The head of a solar walking toy clips over the body's nose and carries the panel that powers it. Datum: the rear end of the flat on top of the nose, in the middle plane; x runs rearward along that flat, z up.

- Nose: 14.4 mm wide with parallel sides. The flat runs from x -5 to 0; behind it the top falls at 41 degrees.
- Each side has a catch window, x -1.6 to 1.8, z -6.4 to -4.7, and an upright wedge 1.2 mm wide near its pointed top, x -3.5 to -2.3, z -7.1 to -0.4, standing out 1.3 mm.
- Panel: 40 x 25 mm, facing up, on 1 mm foam. Two 0.6 mm leads run from its back to the body behind, and a tug must not reach their solder.
- The motor comes soldered to those leads. It is 6 mm across and must pass through from above, before the panel is stuck down.
- Goes on and off by hand without rocking; 200,000 a year.
- The toy is nose-heavy, so keep it light.
- The kit's other builds need two 3.2 mm sockets and a ball clip under the seat.

Weight far forward tips the toy, so the head is a thin ABS shell with walls of 1 mm, open below. Its parting follows the lower edge. Left solid, the rim ahead of the seat would be some 3.5 mm thick and the brows beside it up to 4.5 mm, which brings sink marks and needless weight. Both are therefore cored from below, to about 1 mm at the sides and 1.5 mm under the top. The rim behind the seat is only some 2 mm thick, too little to core, and stays solid.

The panel lies in a seat about 25.5 mm wide at its mouth. Two plates hang from the seat's floor on each side and clear the nose by about 0.1 mm. The rear plate carries a barb that reaches 0.4 mm into the nose's window. Its 45 degree ramp takes up play and lets go under a firm pull. An opening in the floor above the barbs lets the mould form them.

Barbs alone would let the head pitch. The body's wedge therefore seats in the tapering slot between the two plates, and small rests bear on the nose ahead of the barbs and behind them.

The motor passes down through the same opening and out at the open underside; its leads leave by a notch in the rear wall, 15 mm wide. A ridge across the seat leaves 0.55 mm under the panel, which nips the 0.6 mm leads, and two small clips guide them to the rear. The nip is only 0.05 mm and the panel's foam gives, so alone it holds no more than a few newtons and a harder tug would reach the solder. Before the panel is stuck down, a drop of epoxy some 4 mm long therefore bonds each lead to its back, between the solder and the ridge. It grips 3.14 x 0.6 x 4 = 7.5 mm2 of the lead; at 2 N/mm2 on PVC insulation that is 15 N, about what so thin a lead bears itself. The drops hang over an opening in the seat's floor, and so don't lift the panel off its foam.

The model, in build123d:

```python
"""Head. X runs to the rear from the brow's front corner, Z up from the front rim; the brief's datum lies at x 38.8, z -4.5."""

import math
from build123d import *

WALL, STOUT_WALL = 1.0, 1.2  # the shell; its inner ribs
DRAFT = 1.0  # degrees, on walls
CORE_DRAFT = 0.6  # degrees, on ribs, bosses and cores
FLOAT = 0.2  # half of it is the flat on the barb's tip
LEAD_IN = 0.3  # overlap of the barb with its plate, and of the rear notch with the seat
SMALL_RADIUS = 0.4
NOSE_Z = 7.2
LEAD_NIP = 0.55
HEAD_ANGLE = 41  # nose down from the gearbox
HEAD_SEAT = (38.8, -4.5)  # where the gearbox's nose top lies
HEAD_BOTTOM, HEAD_TOP = -18.5, 4
HEAD_PLAN_LOW = [(-7.4, 0, 55), (-4, -18.2, 2.2), (10.4, -20.9, 2), (30, -19.6, 120), (48.8, -16.7, 2.2), (50, 0, 100)]
HEAD_PLAN_HIGH = [(-2, 0, 55), (0.3, -17.2, 2.2), (10.8, -20.3, 2), (30, -19, 120), (45.4, -16.5, 2.2), (46.4, 0, 100)]
HEAD_BAND = [(-9, 16, 20.6), (10, 16, 20.4), (24, 16.3, 19.2), (38, 15.8, 18), (53, 15.2, 17.6)]
BAND_DROP = 6
HEAD_ROOF = [(53, -0.8), (53, 8), (-9, 8), (-9, 0), (19.7, 0, 1), (22.1, 2.8, 1), (33, 2.5, 90)]  # x, z
HEAD_EDGE = [(-9, -22), (53, -22), (53, -10), (44.8, -10, 2), (38.6, -7.9, 1.5), (31.7, -14.3, 1.5), (22.4, -14.1, 2), (18.6, -17.3, 1.5), (-9, -17.3)]  # x, z
LIP_NOTCH_AT, LIP_NOTCH_D = (14.5, -17.3), 2.8
EYE_FACET = [(23.9, 0.9), (21.2, -1.8), (22.4, -4.3), (25.4, -4.3), (26.5, -1.9)]  # x, z
CHEEK_GROOVE, GROOVE_DEPTH = [(24.5, -4.9), (24.8, -16), (25.4, -16), (25.8, -4.9)], 0.2  # x, z
SEAT, SEAT_Z = (1.2, -12.8, 45, 12.8), -2.6  # takes the 40 x 25 panel
CLIP_Y = NOSE_Z + 0.05  # the plates that grip the gearbox's nose
HEAD_WINDOWS = [(3.6, -10.6, 13.6, 10.6), (16.6, -2.4, 18.4, 2.4), (21.4, -6.4, 31.2, 6.4), (34.2, -CLIP_Y, 44.6, CLIP_Y)]  # under the panel
HEAD_SOCKET_AT, HEAD_SOCKET_D, HEAD_SOCKET_BORE, HEAD_SOCKET_Z = (17.5, 9.3), 5.4, 3.2, -12.5
BALL_CLIP, BALL_CLIP_Z = (15.2, 2.6, 19.8, 3.9), -10
HEAD_RIB_X, HEAD_RIB_Z, ROOF_WALL = (17.5, 32.6), -6, 1.5  # the last is left above the room, round the seat
KEY_X = (35.3, 36.5)
PLATE_Y = 8.5
PLATE_Z = -10.7
GUIDE_PLATE, CLIP_PLATE = (32.4, CLIP_Y, KEY_X[0], PLATE_Y), (KEY_X[1], CLIP_Y, 41, PLATE_Y)
CLIP_BARB_X, CLIP_BARB_Z, CLIP_BARB = (37.4, 40.4), (PLATE_Z, -9.1), 0.45
NOSE_REST, NECK_REST = (33.7, 5.6, 35.3, 8), (43.6, 1.6, 46.6, 2.9)  # on the nose's top ahead of the barbs, and on its back behind them
LEAD_RIDGE = (32.1, -5, 33.3, 5)  # nips the leads against the panel's back, where epoxy ahead of it takes a tug
BROW_FACET, BROW_FACET_Y = [(-6, -5), (-3.8, -5), (-0.8, 1), (-6, 1)], 6  # x, z
LEAD_CLIP, LEAD_CLIP_Z = [(41.9, 4), (43.6, 4), (43.6, 5), (42.9, 5), (42.9, 8), (41.9, 8)], -5.4
LEAD_GATE = (7.6, -5.6)  # half width and top of the notch in the rear wall
FOAM = (20, 5, 1)


def polar(radius, angle, about=(0, 0)):
    return about[0] + radius * math.cos(math.radians(angle)), about[1] + radius * math.sin(math.radians(angle))


def bearing(a, b):
    """The direction from a to b, in degrees."""
    return math.degrees(math.atan2(b[1] - a[1], b[0] - a[0]))


HEAD_CEILING = SEAT_Z - WALL


def rectangle(x0, y0, x1, y1, *radius):
    return [(x0, y0, *radius), (x1, y0, *radius), (x1, y1, *radius), (x0, y1, *radius)]


def flipped(corners):
    """The outline on the other side of the X axis."""
    return [(c[0], -c[1], *c[2:]) for c in reversed(corners)]


def both_sides(corners):
    return corners, flipped(corners)


def inset(corners, by):
    """The outline moved inward, as the inside of a wall."""
    moved = []
    for before, corner, after in zip(corners[-1:] + corners[:-1], corners, corners[1:] + corners[:1]):
        bend = (bearing(corner, after) - bearing(before, corner) + 180) % 360 - 180
        point = polar(by / math.cos(math.radians(bend / 2)), bearing(before, corner) + bend / 2 + 90, corner)
        moved.append((*point, *(max(r - math.copysign(1, bend) * by, 0.25) for r in corner[2:])))
    return moved


def outline(corners, plane=Plane.XY):
    with BuildSketch() as sketch:
        Polygon(*(c[:2] for c in corners), align=None)
        for x, y, radius in (c for c in corners if len(c) == 3):
            fillet(sketch.vertices().sort_by_distance((x, y, 0))[0], radius)
    face = sketch.face()
    return plane * (face if face.normal_at().Z > 0 else -face)


def prism(corners, z0, z1, draft=CORE_DRAFT, mode=Mode.ADD):
    """An outline at z0, carried to z1 and narrowing on the way by its draft."""
    face = outline(corners, Plane.XY.offset(z0))
    if not draft:
        return extrude(face, abs(z1 - z0), dir=(0, 0, z1 - z0), mode=mode)
    return loft([face, outline(inset(corners, abs(z1 - z0) * math.tan(math.radians(draft))), Plane.XY.offset(z1))], ruled=True, mode=mode)


def across(corners, y0, y1, mode=Mode.ADD):
    """An outline in X and Z, extruded from y0 to y1."""
    return extrude(outline(corners, Plane.XZ.offset(-y0)), abs(y1 - y0), dir=(0, y1 - y0, 0), mode=mode)


def turned(at, steps, mode=Mode.ADD, plane=Plane.XY):
    """A round feature through (diameter, z) steps."""
    profile = outline([(0, steps[0][1]), *((d / 2, z) for d, z in steps), (0, steps[-1][1])], Plane.XZ)
    return revolve(plane * Pos(*at) * profile, Axis(plane.from_local_coords((*at, 0)), plane.z_dir), mode=mode)


def taper(length, draft=CORE_DRAFT):
    """What a diameter loses to draft."""
    return 2 * abs(length) * math.tan(math.radians(draft))


def boss(at, d, root, tip, mode=Mode.ADD):
    """A drafted post or core, d across at its tip."""
    return turned(at, [(d + taper(tip - root), root), (d, tip)], mode)


def rim_edges(part, chosen):
    """The edges round the patch of chosen faces."""
    edges = [edge for face in part.faces().filter_by(chosen) for edge in face.edges()]
    return [edge for edge in edges if sum(edge.is_same(other) for other in edges) == 1]


def head_solid(wall=0.0):
    """The head's outer form, or with a wall its room, before its roof and lower edge are cut."""

    def plan(half, z):
        return outline(inset(half + flipped(half[1:-1]), wall), Plane.XY.offset(z))

    def band(x, rim, low):
        slope = (rim - low) / BAND_DROP
        half = [(rim - wall * math.hypot(1, slope) + slope * z, z) for z in (HEAD_BOTTOM - 1, HEAD_TOP + 1)]
        return outline(half + [(-y, z) for y, z in reversed(half)], Plane.YZ.offset(x))

    with BuildPart() as head:
        loft([plan(HEAD_PLAN_LOW, HEAD_BOTTOM), plan(HEAD_PLAN_HIGH, HEAD_TOP)], ruled=True)
        loft([band(*row) for row in HEAD_BAND], mode=Mode.INTERSECT)
    return head.part


def rear_gate():
    half, top = LEAD_GATE
    return outline([(-half - 1, HEAD_BOTTOM), (half + 1, HEAD_BOTTOM), (half, top, 1), (-half, top, 1)], Plane.YZ.offset(SEAT[2] - LEAD_IN))


width, ceiling = HEAD_PLAN_LOW[2][1] - 1, HEAD_CEILING
with BuildPart() as head:
    add(head_solid())
    across(HEAD_ROOF, width, -width, Mode.SUBTRACT)
    fillet(rim_edges(head.part, lambda face: face.normal_at().Z > 0.6 and abs(face.normal_at().Y) < 0.01), SMALL_RADIUS)
    with BuildPart(mode=Mode.SUBTRACT):  # the room, which rises ahead of the seat and beside it, and follows the roof
        add(head_solid(WALL))
        across([(x, z - ROOF_WALL, *radius) for x, z, *radius in HEAD_ROOF], width, -width, Mode.SUBTRACT)
        # the wall keeps its thickness behind the brow's facet
        across([(x + STOUT_WALL, z) for x, z in BROW_FACET], -BROW_FACET_Y - WALL, BROW_FACET_Y + WALL, Mode.SUBTRACT)
        prism(rectangle(SEAT[0] - WALL, SEAT[1] - WALL, SEAT[2] + 3 * WALL, SEAT[3] + WALL), HEAD_TOP, ceiling, DRAFT, Mode.SUBTRACT)
        for x in HEAD_RIB_X:
            for rib in both_sides(rectangle(x - STOUT_WALL / 2, HEAD_SOCKET_AT[1], x + STOUT_WALL / 2, -width)):
                prism(rib, HEAD_TOP, HEAD_RIB_Z, mode=Mode.SUBTRACT)
        with BuildPart(mode=Mode.SUBTRACT):  # the wall keeps its thickness behind the eye and the groove
            prism(rectangle(EYE_FACET[1][0] - WALL, width, HEAD_RIB_X[1], -width), HEAD_TOP, HEAD_BOTTOM)
            add(head_solid(WALL + GROOVE_DEPTH), mode=Mode.SUBTRACT)
    with BuildPart(mode=Mode.SUBTRACT):  # groove down each cheek
        across(CHEEK_GROOVE, width, -width)
        add(head_solid(GROOVE_DEPTH), mode=Mode.SUBTRACT)
    for side in (1, -1):  # facet for the eye's sticker
        with BuildPart(mode=Mode.SUBTRACT):
            across(EYE_FACET, 0, side * width)
            add(head_solid(GROOVE_DEPTH), mode=Mode.SUBTRACT)
    across(HEAD_EDGE, width, -width, Mode.SUBTRACT)
    turned(LIP_NOTCH_AT, [(LIP_NOTCH_D, width), (LIP_NOTCH_D, -width)], Mode.SUBTRACT, Plane.XZ)
    extrude(rear_gate(), 5 * WALL, mode=Mode.SUBTRACT)
    prism(rectangle(*SEAT, 0.6), HEAD_TOP, SEAT_Z, DRAFT, Mode.SUBTRACT)
    across(BROW_FACET, -BROW_FACET_Y, BROW_FACET_Y, Mode.SUBTRACT)
    prism(rectangle(*LEAD_RIDGE), SEAT_Z, SEAT_Z + FOAM[2] - LEAD_NIP, 25)
    for window in HEAD_WINDOWS:
        prism(rectangle(*window), SEAT_Z, ceiling, 0, Mode.SUBTRACT)
    for side in (1, -1):  # sockets and ball clip for the kit's other builds
        at = (HEAD_SOCKET_AT[0], side * HEAD_SOCKET_AT[1])
        boss(at, HEAD_SOCKET_D, ceiling, HEAD_SOCKET_Z)
        boss(at, HEAD_SOCKET_BORE, HEAD_SOCKET_Z, ceiling, Mode.SUBTRACT)
        # barb that catches in the gearbox's nose; its ramp takes up the play and lets go under a pull
        low, high = CLIP_BARB_Z
        barb = [(CLIP_Y + LEAD_IN, low), (CLIP_Y + LEAD_IN, ceiling), (CLIP_Y, ceiling), (CLIP_Y, high), (CLIP_Y - CLIP_BARB, high - CLIP_BARB), (CLIP_Y - CLIP_BARB, high - CLIP_BARB - FLOAT / 2), (CLIP_Y + FLOAT / 2, low)]
        extrude(outline([(side * y, z) for y, z in barb], Plane.YZ.offset(CLIP_BARB_X[0])), CLIP_BARB_X[1] - CLIP_BARB_X[0])
    for sizes, bottom in ((BALL_CLIP, BALL_CLIP_Z), (GUIDE_PLATE, PLATE_Z), (CLIP_PLATE, PLATE_Z)):
        for plate in both_sides(rectangle(*sizes)):
            prism(plate, ceiling, bottom)
    for clip in both_sides(LEAD_CLIP):
        prism(clip, SEAT_Z, LEAD_CLIP_Z, 0)
    for rest in both_sides(rectangle(*NOSE_REST)):
        prism(rest, SEAT_Z, HEAD_SEAT[1] - taper(NOSE_REST[1], DRAFT) / 2, 0)
    with BuildPart():  # the rests that end on the nose's back
        for rest in both_sides(rectangle(*NECK_REST)):
            prism(rest, ceiling, HEAD_BOTTOM)
        split(bisect_by=Plane((HEAD_SEAT[0], 0, HEAD_SEAT[1] - taper(NECK_REST[1], DRAFT) / 2)).rotated((0, HEAD_ANGLE, 0)), keep=Keep.TOP)

result = head.part
```
